This lid closes the side of a dock that latches a submersible under a drone. Use x from the aircraft's middle, z from the submersible's axis, and y sideways from the centre plane; the dock's face lies at y = −3.3. Two 4 mm pawl pins at x = 243, z = ±8.5 and an 8 mm sheave axle at x = 268, z = 16 stick out to y = −10 and need their ends held. The sheave is 37 mm across and 8 wide, centred on y = 0. A bullet of 18 mm arrives along the axis toward +x, up to 10 mm off line; its nose narrows from 18 mm at x = 199.5 to 9.6 at 206 and must stop there, with a 4 mm tether running on. The tether loads the axle with up to 370 N. The dock takes 2.9 mm tapping screws at 193/±37, 240/34, 240/−32 and 288/−4. The dock's foot passes under the lid from x = 218 to 228, with its top at z = −42. The lid must come off to free the tether. It works in sea water, and 20 are built a year.

The lid is half a funnel, half a bullet seat and three blind bearings at once. Powder-printed PA12 makes all of these in one piece without tools, and doesn't corrode.

The plate is 9 mm thick. The pin and axle holes go 6.9 mm deep and stay closed outside, so nothing can slide out. A pocket 1 mm deep clears the sheave and leaves the axle 5.7 mm of bearing. Half its load, 185 N, on 8 × 5.7 mm is 4.1 MPa, which nylon bears easily.

The half funnel opens to 42 mm, 12 mm more than half the bullet's size on each side, and leads into an 18.6 mm throat. Behind it a cone matches the bullet's nose and stops it; an 11 mm way runs on for 8 mm, after which the tether clears the lid's flat face. Five 3.2 mm holes take the screws. With the lid off, the tether's whole path lies open.

CAD program (FreeCAD, mm):

```python
"""Dock cover."""

import FreeCAD as App
import Part
from FreeCAD import Vector

PRINT_PLAY = 0.3  # of what goes into sintered nylon
SHEAVE_R, SHEAVE_D, SHEAVE_W, AXLE_D, AXLE_L = 16, 37, 8, 8, 20
FUNNEL_X = 175
FUNNEL_D = 42
THROAT_X = 185
THROAT_D = 18.6
BULLET_D = 18
BULLET_NECK = 11
BULLET_NOSE = 9.6
CONE_X = 199.5
BULLET_TIP = 206
DOCK_OUTLINE = ((181, -42), (250, -42), (255, -10), (294, -10), (294, 42), (181, 42))
DOCK_SLOT, DOCK_BACK, COVER_T = 3.3, 18.6, 9
DOCK_SCREWS = ((193, 37), (193, -37), (240, 34), (240, -32), (288, -4))
PIVOT = (243, 8.5)
PIVOT_D = 4
CAM_X = 223
CAM_PIN_R = 10
LOW_SHEAVE = (268, SHEAVE_R)


def boss(point, way, d, length):
    return Part.makeCylinder(d / 2, length, Vector(*point), Vector(*way))


def block(x0, x1, y0, y1, z0, z1):
    corner = Vector(min(x0, x1), min(y0, y1), min(z0, z1))
    return Part.makeBox(abs(x1 - x0), abs(y1 - y0), abs(z1 - z0), corner)


def turned(*outline):
    """A solid of revolution about x from its outline (radius, x)."""
    points = [Vector(x, r, 0) for r, x in outline]
    face = Part.Face(Part.makePolygon(points + points[:1]))
    return face.revolve(Vector(0, 0, 0), Vector(1, 0, 0), 360)


PIVOTS = [(PIVOT[0], s * PIVOT[1]) for s in (1, -1)]
DOCK_FLOOR = DOCK_OUTLINE[0][1]
DOCK_FRONT = -DOCK_SLOT - COVER_T


def dock_shape(y0, y1):
    """Body and funnel between two planes, less what dock and cover both leave free: bullet, sheave and the pins."""
    slope = (BULLET_D - BULLET_NOSE) / 2 / (BULLET_TIP - CONE_X)
    seat = [(d / 2, CONE_X + (BULLET_D - d) / 2 / slope) for d in (THROAT_D, BULLET_NECK)]  # the bullet's nose stops in it
    side = [Vector(x, DOCK_FRONT, z) for x, z in DOCK_OUTLINE]
    body = Part.Face(Part.makePolygon(side + side[:1])).extrude(Vector(0, DOCK_BACK - DOCK_FRONT, 0))
    corners = [e for e in body.Edges if e.BoundBox.YLength > 1 and e.CenterOfMass.x > 200]
    body = body.makeFillet(4, corners)
    body = body.fuse(boss((FUNNEL_X, 0, 0), (1, 0, 0), FUNNEL_D + 3, THROAT_X - FUNNEL_X)).removeSplitter()
    body = body.common(block(FUNNEL_X, 300, y0, y1, -60, 60))
    body = body.cut(turned((0, FUNNEL_X), (FUNNEL_D / 2, FUNNEL_X), (THROAT_D / 2, THROAT_X), *seat,
                           (BULLET_NECK / 2, CAM_X - CAM_PIN_R), (0, CAM_X - CAM_PIN_R)))
    body = body.cut(boss((LOW_SHEAVE[0], -SHEAVE_W / 2 - 0.3, LOW_SHEAVE[1]), (0, 1, 0), SHEAVE_D + 2, SHEAVE_W + 0.6))
    body = body.cut(boss((LOW_SHEAVE[0], -AXLE_L / 2 - 0.2, LOW_SHEAVE[1]), (0, 1, 0), AXLE_D + PRINT_PLAY, AXLE_L + 0.4))
    for x, z in PIVOTS:
        body = body.cut(boss((x, -AXLE_L / 2 - 0.2, z), (0, 1, 0), PIVOT_D + PRINT_PLAY, AXLE_L + 0.4))
    return body


cover = dock_shape(-FUNNEL_D, -DOCK_SLOT)
cover = cover.cut(block(FUNNEL_X, 300, 0, DOCK_FRONT, -60, DOCK_FLOOR + PRINT_PLAY))
for x, z in DOCK_SCREWS:
    cover = cover.cut(boss((x, DOCK_FRONT, z), (0, 1, 0), 3.2, COVER_T))

result = cover.removeSplitter()
Part.show(result)
```
